Please design the cover of a sealed, earthed mains control box. Datum: centre of its joint with the base, z up; mm. Outline 80x175, top face z15.

- Base: flat at z0; 1.4-wide, 1.8-high rib 2.5 inside the edge, passing 5.4 inside wells at (±34,±72.5). Seal: 2.5 foam cord. A 3-square post at (−8,80.5) rises 3.5; the lid mustn't close turned round.
- Screws at (±34,±81.5): M4x20, head 7x2.6, first 12 waisted to 3. They must stay in the lid.
- Potentiometer at (0,−36.5), seated at z11.5: M7 bush, 7x1.5 O-ring, anti-turn tab 7.8 towards −x, 1.5 high; 0.59 N m.
- Switch at (0,55): opening 22x19.4; snaps take 3, including a 0.75 rubber lip.
- M4x8 screws from below, seats z4: earth (8,30), lead clips (−29.5,54), (15,−13).
- Flat top for a 70.5x94 label centred at (0,−24).

IP54; 3,000 a year.

With this many openings and bosses, die casting in A380 forms nearly everything at once. Threads and the O-ring seat are then machined from the inside in one set-up, before powder coating. The threads and the earth seat at (8,30) are masked for that, as powder would clog the threads and insulate the lid from its earth lead.

The groove's ceiling is at z 3.5, so the base's rib squeezes the cord to 1.7 mm. Pads 0.5 mm proud of the rim meet the base at the screws and fix that squeeze. Each screw passes a tapped web 2.5 mm thick; below it, 8.7 mm of clearance bore takes the 8 mm thread when it is drawn back.

The top is 2.5 mm thick. With the switch's lip that makes 3.25 mm, too much for the snaps, so it is thinned to 1.5 mm there. Under the potentiometer it grows to 3.5 mm, which leaves 1.7 mm above the tab's blind hole. The O-ring seat is 1.15 mm deep, a 23% squeeze. A rib at x 8 on the −y wall meets the base's post if the lid is turned.

The model, in build123d:

```python
"""Lid."""

from math import radians, tan
from build123d import *

WIDTH, LENGTH, HEIGHT, CORNER_R = 80, 175, 57, 6
BASE_H = 42
SEAM_GAP = 0.5
TOP_R = 0.8
LID_H = HEIGHT - BASE_H
OUTER_DRAFT, INNER_DRAFT, BOSS_DRAFT, ROOT_R = 1, 1.5, 3, 0.8
END_WALL = 5.5
LID_WALL = 5
LID_TOP = 2.5
LID_SCREW_X = 34
LID_SCREW_Y = 81.5
SINK_D, SINK_DEPTH, CLEAR_D, PAD_D = 7.8, 3.8, 4.5, 8
RETAINER_L = 2.5
WELL_Y = 72.5
KEY_X = -8
KEY_W = 3
KEY_L = 3
LID_CORE_D, LID_CORE_SHIFT = 6.8, 0.6
M4 = 4
M4_DEPTH = 8.9
SEAL_INSET, SEAL_R, SEAL_BESIDE_WELL = 2.5, 4, 5.4
RIB_H = 1.8
RIB_R = 0.5
GROOVE_W = 2.5
CORD_SQUEEZED = 1.7
GROOVE_TOP = RIB_H + CORD_SQUEEZED
BOSS_D = 8
BOSS_H = 11
LID_EARTH = (8, 30)
SWITCH_CLIP = dict(d=6, reach=11, at=(-29.5, 54), turn=180)
POT_CLIP = dict(d=4, reach=10, at=(15, -13), turn=-90)
DIAL_Y = -36.5
POT_TAB_X = 7.8
POT_HOLE_D, POT_PAD_D, POT_PAD_H, TAB_HOLE_D, TAB_HOLE_DEPTH = 7.3, 22, 1, 3, 1.8
O_RING_SEAT_D = 11
O_RING_SEAT_H = 1.15
POT_Z = HEIGHT - LID_TOP - POT_PAD_H
SWITCH_Y, CUT_OUT = 55, (22, 19.4)  # the switch asks for 0.2 more than 19.2 where lid and lip are over 1.5 thick
CUT_OUT_R, SWITCH_PANEL = 0.4, 1.5  # the lid is thinned here, as the snaps take 3 at most
FRAME = (31, 26)
FRAME_R = 3.5
UP = (Align.CENTER, Align.CENTER, Align.MIN)
LID_SCREWS = [(i * LID_SCREW_X, j * LID_SCREW_Y) for i in (-1, 1) for j in (-1, 1)]
LID_BOSSES = [LID_EARTH, SWITCH_CLIP["at"], POT_CLIP["at"]]


def seal_outline(inset, end_inset=None):
    """An outline that lies inset from the case's sides and passes inside its corner columns."""
    grow = SEAL_INSET - inset
    x, y = WIDTH / 2 - inset, LENGTH / 2 - (end_inset or inset)
    column_x, column_y = LID_SCREW_X - SEAL_BESIDE_WELL + grow, WELL_Y - SEAL_BESIDE_WELL + grow
    with BuildSketch() as outline:
        Rectangle(2 * x, 2 * column_y)
        Rectangle(2 * column_x, 2 * y)
        fillet([v for v in outline.vertices() if abs(v.X) > column_x + 1 or abs(v.Y) > column_y + 1], SEAL_R + grow)
        fillet([v for v in outline.vertices() if abs(abs(v.X) - column_x) + abs(abs(v.Y) - column_y) < 0.01], SEAL_R - grow)
    return outline.sketch


def seal_band(width, height):
    """A drafted band along the seal, standing on z = 0, with which the lid's groove is cut."""
    with BuildPart() as band:
        extrude(seal_outline(SEAL_INSET - width / 2), height, taper=BOSS_DRAFT)
        extrude(seal_outline(SEAL_INSET + width / 2 - height * tan(radians(BOSS_DRAFT))).moved(Pos(Z=height)), -height, taper=BOSS_DRAFT, mode=Mode.SUBTRACT)
        fillet(band.faces().sort_by(Axis.Z)[-1].edges(), RIB_R)
    return band.part


def wall_boss(x, y):
    """The outline of a boss at x, y that runs out into the nearer side wall."""
    return SlotCenterPoint((x / abs(x) * WIDTH / 2, y), (x, y), BOSS_D)


def blind_hole(d, depth):
    """A tapped blind hole with its drill point, from z = 0 downward."""
    with BuildPart() as hole:
        with BuildSketch(Plane.XZ):
            Polygon((0, 0), (0, -depth - 0.15 * d), (0.4 * d, -depth), (d / 2, -depth), (d / 2, 0), align=None)
        revolve(axis=Axis.Z)
    return hole.part


def lid_outside():
    with BuildPart() as body:
        with BuildSketch(Plane.XY.offset(SEAM_GAP)):
            RectangleRounded(WIDTH, LENGTH, CORNER_R)
        extrude(amount=LID_H - SEAM_GAP, taper=OUTER_DRAFT)
        fillet(body.faces().sort_by(Axis.Z)[-1].edges(), TOP_R)
        with BuildSketch(Plane.XY.offset(LID_H)), Locations(LID_SCREWS):
            Circle(SINK_D / 2)
        extrude(amount=-SINK_DEPTH, taper=INNER_DRAFT, mode=Mode.SUBTRACT)
    return body.part


def lid_casting():
    ceiling = LID_H - LID_TOP
    with BuildPart() as room:
        with BuildSketch(Plane.XY.offset(SEAM_GAP)):
            add(seal_outline(LID_WALL))
        extrude(amount=ceiling - SEAM_GAP, taper=INNER_DRAFT)
        with BuildSketch(Plane.XY.offset(LID_H - BOSS_H)):
            with Locations(LID_EARTH, POT_CLIP["at"]):
                Circle(BOSS_D / 2)
            add(wall_boss(*SWITCH_CLIP["at"]))
        extrude(amount=BOSS_H, taper=-BOSS_DRAFT, mode=Mode.SUBTRACT)
        with BuildSketch(Plane.XY.offset(SEAM_GAP)), Locations((-KEY_X, END_WALL - LENGTH / 2)):
            RectangleRounded(KEY_W, 2 * KEY_L, 1)
        extrude(amount=LID_H, taper=-BOSS_DRAFT, mode=Mode.SUBTRACT)
        fillet(room.faces().sort_by(Axis.Z)[-1].edges(), ROOT_R)
        with BuildSketch(Plane.XY.offset(ceiling - POT_PAD_H)), Locations((0, DIAL_Y)):
            Circle(POT_PAD_D / 2)
        extrude(amount=POT_PAD_H, taper=-45, mode=Mode.SUBTRACT)
        with BuildSketch(Plane.XY.offset(ceiling)), Locations((0, SWITCH_Y)):
            RectangleRounded(*FRAME, FRAME_R)
        extrude(amount=LID_TOP - SWITCH_PANEL, taper=45)
    with BuildPart() as casting:
        add(lid_outside())
        add(room.part, mode=Mode.SUBTRACT)
        with Locations((0, 0, SEAM_GAP)):
            add(seal_band(GROOVE_W, GROOVE_TOP - SEAM_GAP), mode=Mode.SUBTRACT)
        with BuildSketch(Plane.XY.offset(SEAM_GAP)), GridLocations(2 * (LID_SCREW_X + LID_CORE_SHIFT), 2 * (WELL_Y + LID_CORE_SHIFT), 2, 2):
            Circle(LID_CORE_D / 2)
        extrude(amount=ceiling - SEAM_GAP, taper=BOSS_DRAFT, mode=Mode.SUBTRACT)
        with BuildSketch(Plane.XY.offset(SEAM_GAP)), Locations(LID_SCREWS):  # pads that meet the base and limit the squeeze
            Circle(PAD_D / 2)
        extrude(amount=-SEAM_GAP, taper=BOSS_DRAFT)
        with BuildSketch(Plane.XY.offset(LID_H - SINK_DEPTH - RETAINER_L)), Locations(LID_SCREWS):
            Circle(CLEAR_D / 2)
        extrude(amount=SINK_DEPTH + RETAINER_L - LID_H, taper=-INNER_DRAFT, mode=Mode.SUBTRACT)
        with BuildSketch(Plane.XY.offset(LID_H)):
            with Locations((0, DIAL_Y)):
                Circle(POT_HOLE_D / 2)
            with Locations((0, SWITCH_Y)):
                RectangleRounded(*CUT_OUT, CUT_OUT_R)
        extrude(amount=-LID_TOP - POT_PAD_H, taper=-BOSS_DRAFT, mode=Mode.SUBTRACT)
        with BuildSketch(Plane.XY.offset(POT_Z - BASE_H)), Locations((-POT_TAB_X, DIAL_Y)):
            Circle(TAB_HOLE_D / 2)
        extrude(amount=TAB_HOLE_DEPTH, taper=BOSS_DRAFT, mode=Mode.SUBTRACT)
    return casting.part


with BuildPart() as lid:
    add(lid_casting())
    with Locations(LID_SCREWS):
        Cylinder(M4 / 2, LID_H, align=UP, mode=Mode.SUBTRACT)
    with Locations((0, DIAL_Y, POT_Z - BASE_H)):
        Cylinder(O_RING_SEAT_D / 2, O_RING_SEAT_H, align=UP, mode=Mode.SUBTRACT)
    with Locations([Location((*p, LID_H - BOSS_H), (180, 0, 0)) for p in LID_BOSSES]):
        add(blind_hole(M4, M4_DEPTH), mode=Mode.SUBTRACT)

result = lid.part
```
